Fixed half of a drone's outrunner motor: it carries the stator and the shaft's bearings. Heights are from the mounting face.

- Mount: a 40 mm centring bore and four M5 screws on a 50 mm circle, at 45° to the arm. They come through a 5 mm wall from the far side and reach 11 mm in.
- Three leads pass through an arc 7.8 mm wide at R26, 28° between its end centres, midway between two screws.
- Two 6003 bearings (17 × 35 × 10), with outer faces at 6 and 44 mm.
- Stator: 41 mm bore, lower face at 15 mm. Its windings hang to 11 mm, between 68 and 90 mm diameter.
- The spinning bell has its 108 mm rim at 13 mm and its hub at 46 mm.
- Thrust 280 N either way; torque 16 N m at peak.
- Needs cooling air; works in spray.
- 800 a year.

Both bearings and the stator must share one axis, so a single piece carries all three. It is turned from 6061-T6, which also leads heat from the stator into the mount, and anodised.

A central tower holds a bearing in each end. Shoulders of 31 mm bore between them take thrust in both directions. The tower's wall is 3 mm at the upper bearing. The stator is bonded on its outside over about 29 mm and stands on a 44 mm collar; 16 N m gives only 0.2 MPa in that bond.

At the foot, solid metal 12 mm deep takes the four M5 threads and the lead slot. Round it lies a dish with a 2.5 mm floor, which passes 3.5 mm below the windings and ends 1 mm short of the bell's rim. A neck lifts the dish 5 mm off the mounting face, so that air can reach the eight vents in its floor. A 39.94 mm pilot centres the base. Six shallow notches are milled in the neck, 45° apart. The neck stays whole beside the lead slot: two more notches, 22.5° either side of the slot's middle, would cut 1.8 mm into its ends, over the lowest 4 mm, which would leave sharp edges beside the leads and let spray in to them.

CAD program (CadQuery, mm):

```python
"""Motor base. Carries the stator and both bearings."""

import math

import cadquery as cq

NECK_D, NECK_H, DISH_D, DISH_H, DISH_T = 62, 5, 106, 12, 2.5
PILOT_D, PILOT_H, MOTOR_PCD = 40, 2, 50
LEAD_R, LEAD_W, LEAD_SPREAD = 26, 7.8, 14  # way of three 8 AWG phase leads, and the angle between them
NOTCHES, NOTCH_W, NOTCH_R = 6, 6, 29
VENTS, VENT_R, VENT_W, VENT_ARC = 8, 41, 12, 18
BEARING = (17, 35, 10)  # 6003-2RS
BEARING_Z, BEARING_SEAT, BEARING_STOP = (6, 34), 34.98, 31
STATOR_Z = 15
STATOR_SEAT = 41
STATOR_STOP = 44


def turned(points):
    """Turned piece from (diameter, z) pairs."""
    half_section = cq.Workplane("XZ").polyline([(d / 2, z) for d, z in points]).close()
    return half_section.revolve(360, (0, 0), (0, 1))


def arc_slot(radius, start, arc, width):
    """Outline of a round-ended slot along an arc about the origin."""

    def polar(r, angle):
        return r * math.cos(math.radians(angle)), r * math.sin(math.radians(angle))

    inner, outer = radius - width / 2, radius + width / 2
    middle, end = start + arc / 2, start + arc
    return (
        cq.Workplane("XY")
        .moveTo(*polar(outer, start))
        .threePointArc(polar(outer, middle), polar(outer, end))
        .tangentArcPoint(polar(inner, end), relative=False)
        .threePointArc(polar(inner, middle), polar(inner, start))
        .tangentArcPoint(polar(outer, start), relative=False)
        .close()
    )


def lead_slot(width=LEAD_W):
    """Way of the phase leads, between two screws of the motor."""
    return arc_slot(LEAD_R, 90 - LEAD_SPREAD, 2 * LEAD_SPREAD, width)


TOWER_H = BEARING_Z[1] + BEARING[2]
BASE_OUTSIDE = [(PILOT_D - 1, -PILOT_H), (PILOT_D - 0.06, 0.47 - PILOT_H), (PILOT_D - 0.06, 0), (NECK_D, 0), (NECK_D, NECK_H), (DISH_D - 6, NECK_H), (DISH_D, NECK_H + 3), (DISH_D, DISH_H)]
BASE_TOWER = [(NECK_D, DISH_H), (STATOR_STOP, DISH_H), (STATOR_STOP, STATOR_Z), (STATOR_SEAT - 0.05, STATOR_Z), (STATOR_SEAT - 0.05, TOWER_H - 0.5), (STATOR_SEAT - 1.05, TOWER_H)]
BASE_TOP_SEAT = [(BEARING[1] + 1, TOWER_H), (BEARING_SEAT, TOWER_H - 0.5), (BEARING_SEAT, BEARING_Z[1]), (BEARING_STOP, BEARING_Z[1])]
BASE_LOW_SEAT = [(BEARING_STOP, BEARING_Z[0] + BEARING[2]), (BEARING_SEAT, BEARING_Z[0] + BEARING[2]), (BEARING_SEAT, 0.5 - PILOT_H), (BEARING[1] + 1, -PILOT_H)]
DISH_BORE = DISH_D - 8


def vent():
    return arc_slot(VENT_R, -VENT_ARC / 2, VENT_ARC, VENT_W)


floor = [(DISH_BORE, DISH_H), (DISH_BORE, NECK_H + DISH_T), (NECK_D, NECK_H + DISH_T)]
base = turned(BASE_OUTSIDE + floor + BASE_TOWER + BASE_TOP_SEAT + BASE_LOW_SEAT)

vent_cutter = vent().extrude(DISH_H)
for i in range(VENTS):
    base = base.cut(vent_cutter.rotate((0, 0, 0), (0, 0, 1), i * 360 / VENTS))

screws = cq.Workplane("XY").polarArray(MOTOR_PCD / 2, 45, 360, 4).circle(2.5).extrude(DISH_H)  # M5
base = base.cut(screws).cut(lead_slot().extrude(DISH_H))

notches = (
    cq.Workplane("XY")
    .polarArray(NOTCH_R + 2, 157.5, 45, NOTCHES, fill=False)  # 45° apart, none beside the lead slot
    .slot2D(4 + NOTCH_W, NOTCH_W)
    .extrude(NECK_H - 1)
)
base = base.cut(notches)

result = base
```
